- 200,000 a year, for the inside of a recoil starter's sheet-steel cover.
- Job: spread the load of the reel's post into the cover, and anchor the inner hook of the rewind spring.
- Datum: the face towards the reel, and the post's axis.
- Cover: flat seat 62.5 mm across, 0.8 mm steel, on the other face.
- Post: 11 mm spigot, 1.4 mm long, with a weld ring 18 mm in mean diameter round it; a 20 mm collar stands below.
- Spring: strip 7 mm wide, lying 2.1 to 9.1 mm below the datum. Its hook is 5.1 mm wide outside and 4.1 mm inside, centred on radius 17 mm. When slack it must pass between anchor and collar.
- Loads: 250 N sideways on the post, 15.2 mm below the datum; up to 50 N from the hook.

The piece is a washer with a hook post, so a progressive die can make it whole from 1.6 mm S235, which also welds well to the cover and the post.

The disc is 62 mm across and nests in the cover's flat seat. Its 11.2 mm hole centres the post's spigot.

The spring's anchor is a tab lanced from the disc and bent down at radius 17 mm. It is 6 mm wide and 7 mm long, so it overlaps the strip by 4.9 mm. Its inner face stands 6.2 mm from the collar, which lets the 5.1 mm hook pass. Even if the hook's 50 N acted across the tab's thickness, about 4.6 mm from the root, bending would be 50 × 4.6 / 2.56 = 90 MPa.

The window that the tab leaves has 1.8 mm of relief on each side, so the bend does not tear. It starts at radius 13.7 mm, clear of the weld ring, and leaves 5.4 mm of rim for welds to the cover.

The part in OpenSCAD (millimetres):

```openscad
// Post base. Its underside lies on z = 0. The tab anchors the spiral spring.

$fn = 96;
eps = 0.01;

BASE_D = 62;  // it nests in the centre panel
BASE_T = 1.6;
BASE_HOLE_D = 11.2;

TAB_R = 17;  // the slack spring's hook can pass between tab and collar
TAB_W = 6;
TAB_H = 7;
TAB_BEND = 1.6;
TAB_RELIEF = 1.8;
TAB_K = 0.38;
TAB_ROOT = TAB_R - BASE_T / 2 - TAB_BEND;
TAB_ARC = PI / 2 * (TAB_BEND + TAB_K * BASE_T);
TAB_FLAT = TAB_ARC + TAB_H - TAB_BEND;

x0 = TAB_R - BASE_T / 2;
x1 = TAB_R + BASE_T / 2;

// Quarter arc about the bend's centre, from angle a to angle b
function bend(r, a, b, n = $fn / 4) = [
    for (i = [0 : n])
        let (t = a + (b - a) * i / n)
        [TAB_ROOT + r * cos(t), -TAB_BEND + r * sin(t)]
];

module tab_window() {
    translate([TAB_ROOT - TAB_RELIEF / 2, -TAB_W / 2 - TAB_RELIEF])
        offset(r = BASE_T / 2)
            offset(delta = -BASE_T / 2)
                square([TAB_FLAT + 1.5 * TAB_RELIEF, TAB_W + 2 * TAB_RELIEF]);
}

module base() {
    difference() {
        cylinder(d = BASE_D, h = BASE_T, $fn = 240);
        translate([0, 0, -eps])
            linear_extrude(BASE_T + 2 * eps) {
                circle(d = BASE_HOLE_D);
                tab_window();
            }
    }
}

module tab() {
    rotate([90, 0, 0])
        linear_extrude(TAB_W, center = true)
            polygon(concat(
                [[TAB_ROOT - TAB_RELIEF, 0]],
                bend(TAB_BEND, 90, 0),
                [[x0, -TAB_H], [x1, -TAB_H]],
                bend(TAB_BEND + BASE_T, 0, 90),
                [[TAB_ROOT - TAB_RELIEF, BASE_T]]
            ));
}

union() {
    base();
    tab();
}
```
